- Front, step and floor of a welded SF6 tank, filled once for life. Gas reaches 0.65 bar when hot.
- Datum: left edge of bay 1, cabinet's front, ground (x, y, z, mm). The cabinet's end reaches 25 further left. Seven bays, each 325 wide.
- Outer profile, between end plates at x 10 and 2,265: front y 220 from z 1,325 down to 690; back to y 415; down to z 490; back to y 790.
- A lid closes roof and back last. It brings 10 mm ribs, which stand on the floor between bays.
- A 12 mm rail runs under the floor at y 600; others stiffen the front.
- Front: 50 mm shaft housings at x 116, z 1,145 in bay 1, and 116/839 and 195/1,256 in the others; 20 mm valve at 2,227/1,255.
- Lower front: three 57 mm bushings a bay, 100 apart, z 585, 630 A each.
- Step: earth riser 30 x 5 at x 212.5, y 277.5.
- Floor: bursting disc, bore 100, at x 1,137.5, y 685.
- Few gas-tight welders; 120 a year.

Every gas-tight seam costs time of a few qualified welders. So front, step, lower front and floor are one sheet with three bends. Made from separate panels, they would need three more seams of 2.26 m.

- **Thickness, 3 mm.** The widest floor strip runs 179 mm from the rail to the back wall. Its bending stress is 0.065 x 179² / 12 x 6 / 3² = 116 N/mm². Without the rail, 3 mm would not do. The front's wider panels are to be tested.
- **Rib slots.** The ribs come in with the lid, when nobody can weld inside any more. Four slots of 6 x 40 mm under each rib let it be welded from below, and the weld closes them.
- **Material.** 304 welds gas-tight and is practically non-magnetic. Each phase can therefore have its own 58 mm hole with little heating of the wall round it.
- **Fits.** Openings for housings, valve and riser are 0.2 mm larger than the parts, a gap that the weld or braze closes.

All openings are laser cut in the flat sheet, before folding.

CAD program (FreeCAD, mm):

```python
"""Tank body."""

from math import sqrt

import FreeCAD as App
import Part
from FreeCAD import Vector

BAY = 325
BAYS = 7
WIDTH = BAY * BAYS
MID = BAY / 2
BAY_X = [k * BAY for k in range(BAYS)]
FEEDER_X = BAY_X[1:]
EARTH_W = 30
EARTH_T = 5
EARTH_BOLTS_X = (MID + 50, WIDTH - 110)
GAUGE_AT = (277, 1255)
TANK_WALL, LID_WALL, TANK_PLATE = 3, 5, 10  # filled to 0.4 bar, 0.65 when hot: 130 MPa in roof and back, 120 in the floor
PLUG_WELDS_Y = (480, 560, 640, 720)
TANK_FRONT, TANK_STEP_Y, TANK_BACK = 220, 415, 790
TANK_FLOOR, TANK_STEP_Z, TANK_TOP = 490, 690, 1330
HOUSING_D, VALVE_D, WELD_GAP = 50, 20, 0.2  # spigots in the tank's front; the housings also locate the front cheeks
BUSHING_PITCH, BUSHING_Z = 100, 585
CONES = [(k * BUSHING_PITCH, 0) for k in (1, -1, 0)]  # phases A, B, C
BUSHING_U = [MID + u for u, _ in CONES]
BUSHING_HOLE = 58
STRAP_AT = (EARTH_BOLTS_X[0], 664)
BURST_AT = (BAY_X[BAYS // 2] + MID, 685)
BURST_BORE = 100
CHEEK_Y = (270, 750)
ROTOR_U, FEEDER_ROTOR_Z, SWITCH_ROTOR_Z = 116, 839, 1145
ROTORS = [(x + ROTOR_U, FEEDER_ROTOR_Z if x else SWITCH_ROTOR_Z) for x in BAY_X]
RISER_Y = CHEEK_Y[0] + EARTH_T
SHAFT = (195, 1256)


def outline(corners):
    """A face through square corners (point, radius)."""
    edges = []
    for k, (point, radius) in enumerate(corners):
        following, next_radius = corners[(k + 1) % len(corners)]
        before = (corners[k - 1][0] - point).normalize()
        after = (following - point).normalize()
        if radius:
            middle = point + (before + after) * (radius * (1 - sqrt(0.5)))
            edges.append(Part.Arc(point + before * radius, middle, point + after * radius).toShape())
        edges.append(Part.LineSegment(point + after * radius, following - after * next_radius).toShape())
    return Part.Face(Part.Wire(edges))


def windows(places, width, height, start, end, radius=0):
    """Upright cutters, centred on places (x, y)."""
    u, v = width / 2, height / 2
    cutters = []
    for x, y in places:
        corners = [(Vector(x + a, y + b, start), radius) for a, b in ((-u, -v), (u, -v), (u, v), (-u, v))]
        cutters.append(outline(corners).extrude(Vector(0, 0, end - start)))
    return cutters


def drill(axis, d, start, end, places):
    """Round cutters along an axis. The places are x, z for Y; x, y for Z."""
    if axis == "Y":
        return [Part.makeCylinder(d / 2, end - start, Vector(x, start, z), Vector(0, 1, 0)) for x, z in places]
    return [Part.makeCylinder(d / 2, end - start, Vector(x, y, start)) for x, y in places]


SHAFTS = [(x + SHAFT[0], SHAFT[1]) for x in FEEDER_X]
GAUGE = (BAY_X[-1] + GAUGE_AT[0], GAUGE_AT[1])


def make_tank_body():
    t = TANK_WALL
    inside, outside = t, 2 * t  # bend radii
    profile = [
        (TANK_FRONT, TANK_TOP - LID_WALL, 0),
        (TANK_FRONT, TANK_STEP_Z, outside),
        (TANK_STEP_Y, TANK_STEP_Z, inside),
        (TANK_STEP_Y, TANK_FLOOR, outside),
        (TANK_BACK, TANK_FLOOR, 0),
        (TANK_BACK, TANK_FLOOR + t, 0),
        (TANK_STEP_Y + t, TANK_FLOOR + t, inside),
        (TANK_STEP_Y + t, TANK_STEP_Z + t, outside),
        (TANK_FRONT + t, TANK_STEP_Z + t, inside),
        (TANK_FRONT + t, TANK_TOP - LID_WALL, 0),
    ]
    sheet = outline([(Vector(TANK_PLATE, y, z), r) for y, z, r in profile]).extrude(Vector(WIDTH - 2 * TANK_PLATE, 0, 0))

    cutters = drill("Y", HOUSING_D + WELD_GAP, TANK_FRONT, TANK_FRONT + TANK_WALL, ROTORS + SHAFTS)
    cutters += drill("Y", VALVE_D + WELD_GAP, TANK_FRONT, TANK_FRONT + TANK_WALL, [GAUGE])
    cutters += drill("Y", BUSHING_HOLE, TANK_STEP_Y, TANK_STEP_Y + TANK_WALL, [(x + u, BUSHING_Z) for x in BAY_X for u in BUSHING_U])
    cutters += drill("Z", BURST_BORE, TANK_FLOOR, TANK_FLOOR + TANK_WALL, [BURST_AT])
    cutters += windows([(STRAP_AT[0], RISER_Y + EARTH_T / 2)], EARTH_W + WELD_GAP, EARTH_T + WELD_GAP, TANK_STEP_Z, TANK_STEP_Z + TANK_WALL)
    cutters += windows([(x, y) for x in FEEDER_X for y in PLUG_WELDS_Y], 6, 40, TANK_FLOOR, TANK_FLOOR + TANK_WALL, 2.5)  # welded shut onto the ribs
    return sheet.cut(cutters)


result = make_tank_body()
Part.show(result)
```
